- Holds up the rear of a hot exhaust pipe above a mower's deck.
- Datum: deck surface straight below the pipe's axis.
- Pipe: 30 mm across, running fore and aft, axis 33 mm up. It weighs 0.7 kg and is joined to the support for good.
- One M10 fixing point in the deck: 40 mm forward of the datum and 40 mm inboard. Its bolt has a 20 mm washer and is turned from above.
- When belts are tensioned, engine, pipe and support all shift: up to 20 mm forward or 10 mm aft of this position. The fixing point stays.
- Vibration from a single-cylinder engine at 3,600 rpm; heat; wet grass.
- Quantity: 300 a year.

The support needs a flat foot and an upright under the pipe, so it is one laser-cut strip of 3 mm S235 with a single fold. It is welded to the pipe and stove painted with it.

The upright is 33 mm high, up to the pipe's axis. A half-round of 15 mm radius in its top edge cradles the pipe and gives the weld its line. Under the pipe 18 mm of upright remain.

The foot runs 70 mm forward. Its slot is 11 mm wide with 30 mm between end centres, from 20 to 50 mm ahead of the upright. This gives exactly the 20 mm forward and 10 mm aft. At the near end the washer still clears the bend.

The foot is 84 mm wide and set off inboard, so that the bolt stands beside the pipe and a socket reaches it from above.

The model, in CadQuery:

```python
"""Pipe foot. A saddle under the tailpipe, slotted so that it can shift when the belts are tensioned. Its origin lies on the deck under the pipe"""

import cadquery as cq

DECK_Z = 162
PIPE_D = 30
PIPE_Y = 285
PIPE_Z = 195
PIPE_FOOT_X, PIPE_FOOT, PIPE_BOLT = 250, (70, 84, 3), (210, 245)
BELT_SLACK, BELT_TAKE_UP = 20, 10  # how far the slot lets the foot shift forward and aft
CLEAR = {3: 3.4, 4: 4.5, 5: 5.5, 6: 6.6, 8: 9, 10: 11, 12: 13}


(length, w, t), h = PIPE_FOOT, PIPE_Z - DECK_Z
r = t  # inner bend radius

foot = (
    cq.Workplane("XZ", origin=(0, PIPE_D / 2 + 6, 0))
    .moveTo(-length, 0)
    .lineTo(-r - t, 0)
    .tangentArcPoint((0, r + t), relative=False)
    .lineTo(0, h)
    .lineTo(-t, h)
    .lineTo(-t, r + t)
    .tangentArcPoint((-r - t, t), relative=False)
    .lineTo(-length, t)
    .close()
    .extrude(w)
)

pipe = cq.Workplane("YZ", origin=(0, 0, h)).circle(PIPE_D / 2).extrude(2 * t, both=True)

slot_x = PIPE_BOLT[0] - (PIPE_FOOT_X - (BELT_SLACK - BELT_TAKE_UP) / 2)
slot_y = PIPE_BOLT[1] - PIPE_Y
slot = (
    cq.Workplane("XY")
    .center(slot_x, slot_y)
    .slot2D(BELT_SLACK + BELT_TAKE_UP + CLEAR[10], CLEAR[10])
    .extrude(t)
)

result = foot.cut(pipe).cut(slot)
```
